- Rides on a load port's lift and carries the slide that draws the door back.
- Datum: front face of the upright lift plate, on its centreline, at the height of the rails' seat.
- Two miniature rails, 15 mm wide and 156 mm long, at ±40 mm, from 12 to 168 mm forward.
- The slide is 90 mm long; its ends reach 20 and 160 mm forward. There it meets bumpers 10 mm long on stop blocks 10 mm long.
- The door with the box's door on it, about 82 N (estimate), hangs 205 mm behind the middle of the carriages, which stand 58 mm apart. The front pair pulls up with 249 N, the rear pair presses down with 331 N.
- Two 5 mm dowels stand 7 mm out of the lift plate at ±56.5 mm, 7.5 mm below the seat.
- Gussets bear on the sides at ±62 mm. A chain bracket lies flat underneath, 15 mm below the seat.
- Room: 208 mm forward.
- 300 a year.

Rails, stops and dowels all refer to each other here, so the shelf is one milled plate of 6061, 124 × 180 × 15 mm.

Its length is the slide's way and what ends it: 90 + 50 + 2 × (10 + 10) = 180 mm. The rear stop blocks stand against the lift plate, the front ones flush with the edge.

Two pins beside the right rail set its line. Four M6 screws enter the rear edge, between a hole and a slot for the dowels. Three M4 threads in each side take the gussets.

The doors' weight bends the shelf most under the rear carriages: 249 N × 58 mm = 14.4 N m. A window of 48 × 130 mm between the rails still leaves 76 mm of width there, so the stress is 14,400 / (76 × 15² / 6) = 5.1 MPa. The window takes 0.25 kg off the lift.

CAD program (CadQuery, mm):

```python
"""Lift shelf. The origin lies 12 mm behind the brief's datum, on the lift plate's back, and 55 mm above the rails' seat; forward is -Y."""

import math
import cadquery as cq

PITCH = {3: 0.5, 4: 0.7, 6: 1}


def both(half, middle=0):
    return (middle - half, middle + half)


def row(pitch, count, middle=0):
    return tuple(middle + pitch * (k - (count - 1) / 2) for k in range(count))


def spots(xs, ys):
    """Every point that these coordinates give."""
    return [(x, y) for x in xs for y in ys]


def bore(part, face, points, d, depth):
    """Holes into a face, whose plane looks out of the part."""
    return part.cut(cq.Workplane(face).pushPoints(points).circle(d / 2).extrude(-depth))


def thread_depth(m, length, grip, sink=0):
    """Depth of thread for a screw that clamps grip, with its head sunk by sink."""
    return math.ceil(2 * (length - grip + sink + 1.5 * PITCH[m])) / 2


def blind_thread(part, face, points, m, depth):
    """Tapped holes, drilled three pitches deeper than their thread."""
    part = bore(part, face, points, m, depth)
    return bore(part, face, points, round(m - PITCH[m], 1), depth + 3 * PITCH[m])


RAIL_W, RAIL_H, RAIL_PITCH, RAIL_SINK = 15, 10, 40, 4.5
BUMPER_L = 10
STOP_L = 10
STOP_EAR = 8
STOP_HOLES = 19
DOWEL_D = 5
DOWEL_L = 14
RAIL_PIN_D = 3
RAIL_PIN_SUNK = 5
RAIL_PIN_TIGHT = RAIL_PIN_D - 0.02
DOWEL_DEEP = DOWEL_L / 2 + 1
DOWEL_SLIDE, DOWEL_SLOT_PLAY = 1.5, 0.02  # the second pin of a pair stands in a slot, with this room along and across it
RAIL_EDGE = (RAIL_W + RAIL_PIN_D) / 2  # from a miniature rail to the two pins that it is pushed against
RETRACT_STROKE = 50
PLATE_T = 12
SHORT_RAIL_HOLES = 4
PANEL_T = 4
SHELF_W, SHELF_L, SHELF_T, SHELF_TOP = 124, 180, 15, -55
RETRACT_RAIL_X, RETRACT_CARRIAGE_Y = 40, (-156, -98)
RETRACT_RAIL_Y = (sum(RETRACT_CARRIAGE_Y) + RETRACT_STROKE) / 2
SLIDE_Y = (-172, -82)
GUSSET_T = 8
SHELF_DOWEL_X = 56.5
CHAIN_SCREW_Y = -82

STOP_FOOT = BUMPER_L + STOP_L / 2
STOP_Y = (SLIDE_Y[0] - STOP_FOOT, SLIDE_Y[1] + RETRACT_STROKE + STOP_FOOT)  # the front two set the door flush
STOP_X = both(STOP_HOLES / 2, -RETRACT_RAIL_X) + both(STOP_HOLES / 2, RETRACT_RAIL_X)

MIDDLE = SHELF_TOP - SHELF_T / 2
TOP = cq.Plane(origin=(0, 0, SHELF_TOP), xDir=(1, 0, 0), normal=(0, 0, 1))
BOTTOM = cq.Plane(origin=(0, CHAIN_SCREW_Y, SHELF_TOP - SHELF_T), xDir=(1, 0, 0), normal=(0, 0, -1))
BACK = cq.Plane(origin=(0, -PLATE_T, MIDDLE), xDir=(1, 0, 0), normal=(0, 1, 0))
SIDES = [cq.Plane(origin=(s * SHELF_W / 2, 0, MIDDLE), xDir=(0, 1, 0), normal=(s, 0, 0)) for s in (-1, 1)]

shelf = (
    cq.Workplane("XY", origin=(0, -PLATE_T - SHELF_L / 2, SHELF_TOP))
    .rect(SHELF_W, SHELF_L)
    .extrude(-SHELF_T)
)
window = (
    cq.Workplane("XY", origin=(0, -110, SHELF_TOP))
    .rect(48, 130)
    .extrude(-SHELF_T)
    .edges("|Z")
    .fillet(10)
)
shelf = shelf.cut(window)  # saves weight

# Screws to the lift plate, the rails, the end stops and the gussets
shelf = blind_thread(shelf, BACK, spots(both(18) + both(40), (0,)), 6, thread_depth(6, 16, PLATE_T, 6.5))
rail_screws = spots(both(RETRACT_RAIL_X), row(RAIL_PITCH, SHORT_RAIL_HOLES, RETRACT_RAIL_Y))
shelf = blind_thread(shelf, TOP, rail_screws, 3, thread_depth(3, 12, RAIL_H, RAIL_SINK))
shelf = blind_thread(shelf, TOP, spots(STOP_X, STOP_Y), 4, thread_depth(4, 16, STOP_EAR))
for side in SIDES:
    shelf = blind_thread(shelf, side, spots(row(40, 3, -70), (0,)), 4, thread_depth(4, 16, GUSSET_T))

# Seats for two dowels: a hole, and a slot that points at it
shelf = bore(shelf, BACK, [(-SHELF_DOWEL_X, 0)], DOWEL_D, DOWEL_DEEP)
slot_d = DOWEL_D + DOWEL_SLOT_PLAY
shelf = shelf.cut(
    cq.Workplane(BACK)
    .center(SHELF_DOWEL_X, 0)
    .slot2D(DOWEL_SLIDE + slot_d, slot_d)
    .extrude(-DOWEL_DEEP)
)

# Chain bracket below, rail pins on top
shelf = blind_thread(shelf, BOTTOM, [(-53, 0), (-27, 0)], 4, thread_depth(4, 10, PANEL_T))
rail_pins = spots((RETRACT_RAIL_X + RAIL_EDGE,), both(RAIL_PITCH, RETRACT_RAIL_Y))
shelf = bore(shelf, TOP, rail_pins, RAIL_PIN_TIGHT, RAIL_PIN_SUNK + 0.5)

result = shelf
```
